- A distance sensor looks out through a sloping 2.5 mm sheet, 27° off the sheet's normal. Its head needs a square seat outside and its nut one inside.
- Datum: where the sensor's axis meets the outer face; the axis leans toward +x.
- Sensor: M16 x 1 thread, 26 mm long under a 21 mm head, with a sealing washer squeezed to 0.8 and a nut 3 thick.
- Slot in the sheet: 16.3 wide, 19.6 long, round ends, centred at x = -0.64. Notches 3.3 wide run on to x = -11.65 and x = +10.38.
- The seats mustn't turn, or the sensor looks the wrong way.
- Free room: 35 mm across on both faces.
- Rain, mud and stones.
- 160 seats a year, counting both faces.

One shape can serve both faces: turned over, its slope runs parallel to the first, so head and nut both sit square. That makes 160 alike, small and slanted all over, which suits powder printing in PA12. It doesn't rust and needs no tool.

The body is a 26 mm cylinder along the sensor's axis, cut off at the sheet, with a 16.3 bore. That leaves a wall of 4.8 and holds the 21 mm head. It is 8.5 high on the axis. Below 6.6 the thin edge would run out to nothing; here it is 1.9. Two wedges and the slanted sheet make 19.8, so 2.4 mm of thread still stands beyond the nut.

A tongue 3 wide and 1 deep reaches 11.5 from the datum, into the notch, and stops the wedge from turning. Two tongues, one from each face, fit in the 2.5 sheet. The flat underside takes a bed of sealant.

The part in CadQuery (millimetres):

```python
"""Sensor wedge."""

import cadquery as cq

WEDGE_ANGLE = 27
WEDGE_D = 26
WEDGE_H = 8.5
TONGUE_W = 3
TONGUE_REACH = 11.5
PANEL_PLAY = 0.3
WEDGE_FACE = cq.Plane(
    cq.Location((0, 0, 0), (0, 1, 0), WEDGE_ANGLE) * cq.Location((0, 0, WEDGE_H))
)

above_panel = cq.Workplane("XY").box(
    4 * WEDGE_D, 4 * WEDGE_D, 4 * WEDGE_H, centered=(True, True, False)
)
tongue = (
    cq.Workplane("XY")
    .box(TONGUE_REACH, TONGUE_W, 1, centered=(False, True, False))
    .translate((-TONGUE_REACH, 0, -1))
)
bore = (
    cq.Workplane(WEDGE_FACE)
    .circle((16 + PANEL_PLAY) / 2)
    .extrude(-2 * WEDGE_H)
)

wedge = (
    cq.Workplane(WEDGE_FACE)
    .circle(WEDGE_D / 2)
    .extrude(-2 * WEDGE_H)
    .intersect(above_panel)
    .union(tongue)
    .cut(bore)
)

result = wedge
```
